A cylindrical housing, 490 mm in diameter, slides into an underwater vehicle from astern and lies on two rails. Submerged, it floats up with about 1 kN, and its aft end must be held down at the rearmost rib. The umbilical is fixed to that end and can pull it sideways with 2 kN, 1.16 m behind the rib; the fore end is bolted to the frame 1.35 m ahead of the rib. The rails touch the housing 30° to either side of its lowest line. Measured from the housing's axis, that rib offers two M8 threads at 130 mm to either side and 236 mm up, 9.5 mm deep. A 3 mm rubber strip lies between the holding part and the housing, and should be squeezed by about a tenth. Above, a curved cover leaves room up to a radius of 267 mm about a line 33 mm over the axis. The part has to come off from above with a hexagon key whenever the housing is drawn out. Sea water reaches everything here. Four a year.

An arch screwed flat against the rib is the simplest way to hold a cylinder down and still lift off upwards. It is laser-cut from 9.53 mm 5052-H32 and painted.

The inner radius is 247.7 mm: the housing's 245, plus 3 of rubber, less 0.3 of squeeze. The outer edge is a 262 mm arc centred 30 mm above the axis, so it runs under the cover with about 8 mm to spare and still leaves 44 mm of metal at the crown. The ends are cut off at 148 mm to either side.

The holes are 11 mm for M8 screws. Each screw needs a 16 mm washer: its 13 mm head alone would bear on a ring 1 mm wide and sink into the aluminium. That play lets the fitter press the arch down on the rubber first and tighten afterwards, so tolerances of rib and rails don't spoil the squeeze. Friction then holds it. Against the lift the rib's two threads would do: two screws at about 12 kN and a coefficient of 0.15 give 3.6 kN, against 1 kN.

Two screws don't hold against the umbilical. Its 2 kN become 2 × (1.35 + 1.16) / 1.35 = 3.7 kN sideways at the rib, and there the housing climbs a rail that slopes at 30°. Without friction on the rail that takes up to 3.7 / tan 30° = 6.4 kN to hold down, or 7.4 kN with the lift, so two screws would be up to 3.8 kN short, and the arch could slip 1.5 mm before they caught it. Four more M8 screws with washers therefore stand in 11 mm holes 45 mm to either side and 266 mm up, and 90 mm to either side and 254 mm up. The rib offers no threads there, so four more M8, right through its 9.5 mm, are asked of its designer. Six screws hold 6 × 12 × 0.15 = 10.8 kN by friction, against 7.4 kN, and the arch still lifts straight off once they are out.

The model, in build123d:

```python
"""Saddle keeper. It holds the housing down on its rails at the aft rib."""

import math
from build123d import *

RIB = 9.53
CLEAR = {3: 3.4, 4: 4.5, 5: 5.5, 6: 6.6, 8: 9, 10: 11, 12: 13.5, 16: 17.5}  # ISO 273 medium
SIDES = (-1, 1)  # port, starboard
HALF_H = 305
HOUSING_D = 490
PAD_T = 3
KEEPER_X = 148
KEEPER_R = 262
KEEPER_RISE = 30
KEEPER_SQUEEZE = 0.3
KEEPER_SCREWS = ((45, 266), (90, 254), (130, 236))  # on either side; six hold the umbilical's pull by friction


def outline(*corners):
    """A face through corners (u, v). A third number breaks that corner: + a radius, - a chamfer."""
    points, runs = [Vector(*c[:2]) for c in corners], []
    for k, corner in enumerate(corners):
        here, size = points[k], corner[2] if len(corner) > 2 else 0
        back, on = (points[k - 1] - here).normalized(), (points[(k + 1) % len(points)] - here).normalized()
        half = math.radians(back.get_angle(on)) / 2
        reach = size / math.tan(half) if size > 0 else -size
        crown = here + (back + on).normalized() * (size / math.sin(half) - size) if size > 0 else None
        runs.append((here + back * reach, crown, here + on * reach))
    edges = []
    for (start, crown, end), following in zip(runs, runs[1:] + runs[:1]):
        if (end - start).length > 1e-6:
            edges.append(Edge.make_three_point_arc(start, crown, end) if crown else Edge.make_line(start, end))
        if (following[0] - end).length > 1e-6:
            edges.append(Edge.make_line(end, following[0]))
    face = Face(Wire(edges))
    return face if face.normal_at().Z > 0 else -face


def window(u0, u1, v0, v1, radius=20):
    u0, u1 = sorted((u0, u1))
    return outline((u0, v0, radius), (u1, v0, radius), (u1, v1, radius), (u0, v1, radius))


def flipped(corners, side):
    return [(side * c[0], *c[1:]) for c in corners]


def both(points):
    return [p for side in SIDES for p in flipped(points, side)]


def pierced(points, diameter):
    with Locations(*points):
        Circle(diameter / 2, mode=Mode.SUBTRACT)


KEEPER_BORE_R = HOUSING_D / 2 + PAD_T - KEEPER_SQUEEZE

with BuildPart() as keeper:
    with BuildSketch():
        with Locations((0, KEEPER_RISE)):
            Circle(KEEPER_R)
        add(window(-KEEPER_X, KEEPER_X, 0, HALF_H, 0), mode=Mode.INTERSECT)
        Circle(KEEPER_BORE_R, mode=Mode.SUBTRACT)
        pierced(both(KEEPER_SCREWS), CLEAR[10])  # wide, so that it is pressed on the rubber before it is tightened
    extrude(amount=RIB)

result = keeper.part
```
